- Paper sticks, 10 mm thick and 300 mm long, arrive lying down and must drop upright through a hole. This part leads each one from a tipping channel into the hole.
- Datum: the top of a 2 mm steel plate, on the axis of its 19 mm drop hole.
- The channel, 15 mm square, pivots 30 mm above the datum, with 12 mm of tail behind the pivot. It swings from level, pointing right, to upright; its open side then faces left.
- Sticks roll in from behind, up to 50 mm above the datum, with their ends up to 14 mm left of the axis.
- M4 nuts in the plate: 42 mm left; and 28 mm left, 20 mm behind.
- A light sensor looks across from the right, 16 mm below the datum.
- 200 a year; paper dust.

While the channel rises, the stick would slide out at its foot. An arc of 15.5 mm radius about the pivot holds it there until it stands over the hole; the channel's tail corner, at 14.2 mm, just clears the arc.

Upright, the stick could topple out of the open side. A rail up to 230 mm stops it. Below 56 mm it keeps 15.5 mm from the axis, out of the way of sticks that roll in, and by 70 mm it has closed in to 9 mm.

The spout has a 13 mm bore, with a funnel that opens to about 19 mm to catch a leaning stick. It reaches 42 mm below the datum, and a 5 mm cross hole lets the sensor see the stick pass.

Arc, funnel, rail and flange in one body would need several tools in a mould. Sintered PA12 makes them in one go, without supports to clean out of the bore.

CAD program (CadQuery, mm):

```python
"""Stick guide. Its arc keeps the stick in the rising channel until it stands over the funnelled spout, and its rail keeps it from toppling out."""

import math
import cadquery as cq

CLEAR = {2.5: 2.9, 3: 3.4, 4: 4.5, 5: 5.5, 6: 6.6, 8: 9}  # ISO 273 clearance holes
BRACKET_LOW = 30
DROP_SCREWS = [(-42, 0), (-28, 20)]
SPOUT_BORE, SPOUT_MOUTH, GUARD_RAIL = 13, 21, 230
GUARD_SLOPE = (56, 70)  # the rail closes in between these heights, above a stick that rolls off the ramp

arc, (low, high) = 15.5, GUARD_SLOPE
crown = arc * math.sqrt(0.5)

guide = (
    cq.Workplane("XZ")
    .moveTo(-22, 0)
    .lineTo(14, 0)
    .lineTo(14, BRACKET_LOW - arc)
    .lineTo(0, BRACKET_LOW - arc)
    .threePointArc((-crown, BRACKET_LOW - crown), (-arc, BRACKET_LOW))
    .lineTo(-arc, BRACKET_LOW + 7)
    .lineTo(-22, BRACKET_LOW + 7)
    .close()
    .extrude(9.5, both=True)
)
plate = (
    cq.Workplane("XY")
    .polyline([(-50, -9.5), (0, -9.5), (0, 9.5), (-20, 9.5), (-20, 28), (-50, 28)])
    .close()
    .extrude(4)
    .edges("|Z and (<X or >Y)")
    .fillet(5)
)
spout = (
    cq.Workplane("XY")
    .circle(18 / 2)
    .extrude(-42)
    .union(cq.Workplane("XY").circle((SPOUT_MOUTH + 3) / 2).extrude(BRACKET_LOW - arc))
)
rail = (
    cq.Workplane("XZ")
    .polyline([
        (-22, BRACKET_LOW), (-arc, BRACKET_LOW), (-arc, low), (-9, high),
        (-9, GUARD_RAIL), (-15, GUARD_RAIL), (-22, high),
    ])
    .close()
    .extrude(7, both=True)
)

bore = cq.Workplane("XY", origin=(0, 0, BRACKET_LOW)).circle(SPOUT_BORE / 2).extrude(-BRACKET_LOW - 42)
funnel = (
    cq.Workplane("XZ")
    .polyline([(0, 2), (SPOUT_BORE / 2, 2), (SPOUT_MOUTH / 2, 20), (0, 20)])
    .close()
    .revolve(360, (0, 0), (0, 1))
)
sensor = cq.Workplane("YZ").center(0, -16).circle(5 / 2).extrude(12, both=True)  # the light sensor looks in here
screws = cq.Workplane("XY").pushPoints(DROP_SCREWS).circle(CLEAR[4] / 2).extrude(4)

result = (
    guide.union(plate)
    .union(spout)
    .union(rail)
    .cut(bore)
    .cut(funnel)
    .cut(sensor)
    .cut(screws)
)
```
